The handlebar of an electric bicycle has a 25.4 mm steel centre tube, which this piece joins to a 28.5 mm steerer; measured from the steerer's axis and the top of the spacer below, the bar's axis lies 46 mm ahead and 26 mm up. The steerer ends 44 mm up, and a cap with a 28.3 mm spigot, 2 mm deep, must press on this piece and not on the steerer. A separate face plate closes on the bar, tipped 17 degrees upward, with four M5 screws 30 mm apart across and 35 mm apart in height. The bar must be removable with its grips on, and 500 N may press down 286 mm from the middle; 30,000 a year.

The off-centre load twists the piece with 143 N m. I forge it in 6061-T6, 48 mm high, with a neck 32 mm wide at the parting plane. That neck sees less than 20 MPa in torsion, and the front widens to 46 mm to hold the bar and its screws.

The height also sets the headset adjustment: the top stands 4 mm above the steerer's end, so the cap's 2 mm spigot cannot bottom.

The steerer's bore is 28.6 mm, slit at the back, with two M6 screws 24 mm apart so that the clamp closes evenly over its height. At the front a face tipped 17 degrees is milled 1 mm short of the bar's centre. The face plate therefore squeezes the bar before metal meets metal. Four M5 threads 12 mm deep take its screws.

The sides have 4 degrees of draft from mid-height. The outer edges at the top and bottom have a radius of 1.5 mm, because a forging die cannot fill a sharp corner. Bores, slit and threads are cut after forging.

The model, in CadQuery:

```python
"""Stem.

The origin is on the steerer's axis at mid-height, 24 mm above the top of the spacer; the bar lies toward -Y.
STEM_Z and BAR_Z are heights along the steerer's axis, counted from the front axle.
"""

import math

import cadquery as cq

INCH = 25.4
DRAFT = 5
SLIT = 2
CLAMP_D = 28.6
PINCH_Y = 22
PINCH_X = 9
STEM_Z, STEM_H, STEM_REACH, STEM_RISE, BAR_Z, STEM_PINCH = 723, 48, 46, 17, 749, 12
FACE_X = 15
FACE_Y = 17.5
FACE_GAP = 1
CROSS_D = INCH
BAR_CENTRE = (0, -STEM_REACH, BAR_Z - STEM_Z - STEM_H / 2)
STEM_FACE = cq.Plane(
    origin=BAR_CENTRE,
    xDir=(1, 0, 0),
    normal=(0, -math.cos(math.radians(STEM_RISE)), math.sin(math.radians(STEM_RISE))),
)


def turned(*corners):
    """A half section of (diameter, z) corners, revolved about Z."""
    return (
        cq.Workplane("XZ")
        .polyline([(d / 2, z) for d, z in corners])
        .close()
        .revolve(360, (0, 0, 0), (0, 1, 0))
    )


def tapped(d, pitch, depth):
    """A blind thread down from z = 0, drilled two pitches deeper."""
    core, floor = d - pitch, -depth - 2 * pitch
    return turned((0, 0), (d, 0), (d, -depth), (core, -depth), (core, floor), (0, floor - 0.3 * core))


def pinch_eye(body, heights=(0,)):
    """A 28.6 bore, slit toward +Y, with an M6 screw across the slit at each height."""
    body = body.cut(cq.Workplane("XY").circle(CLAMP_D / 2).extrude(30, both=True))
    body = body.cut(cq.Workplane("XY").box(SLIT, 24, 60).translate((0, PINCH_Y + 2, 0)))
    screw = turned(
        (0, -21), (5, -19.5), (5, -17), (6, -17), (6, 0), (6.6, 0),
        (6.6, PINCH_X), (11, PINCH_X), (11, 24), (0, 24),
    ).rotate((0, 0, 0), (0, 1, 0), 90)
    for z in heights:
        body = body.cut(screw.translate((0, PINCH_Y, z)))
    return body


def stem_forging():
    outline = (
        cq.Sketch()
        .circle(21)
        .push([(0, 16)])
        .rect(27, 33)
        .reset()
        .push([(0, -20)])
        .rect(32, 40)
        .reset()
        .push([(0, 6 - STEM_REACH)])
        .rect(46, 32)
        .reset()
        .clean()
        .vertices()
        .fillet(3.4)
        .reset()
    )
    return (
        cq.Workplane("XY")
        .placeSketch(outline)
        .extrude(STEM_H / 2, taper=DRAFT - 1)
        .faces(">Z")
        .edges()
        .fillet(1.5)  # a die cannot fill a sharp corner
        .mirror("XY", union=True)
    )


piece = pinch_eye(stem_forging(), (STEM_PINCH, -STEM_PINCH))

face = cq.Workplane(STEM_FACE).workplane(offset=-FACE_GAP)
piece = piece.cut(face.rect(60, 80).extrude(30 + FACE_GAP))
piece = piece.cut(cq.Workplane("YZ", origin=BAR_CENTRE).circle(CROSS_D / 2).extrude(30, both=True))

thread = tapped(5, 0.8, 12).val()
piece = piece.cut(
    face.rarray(2 * FACE_X, 2 * FACE_Y, 2, 2).eachpoint(lambda loc: thread.moved(loc), True)
)

result = piece
```
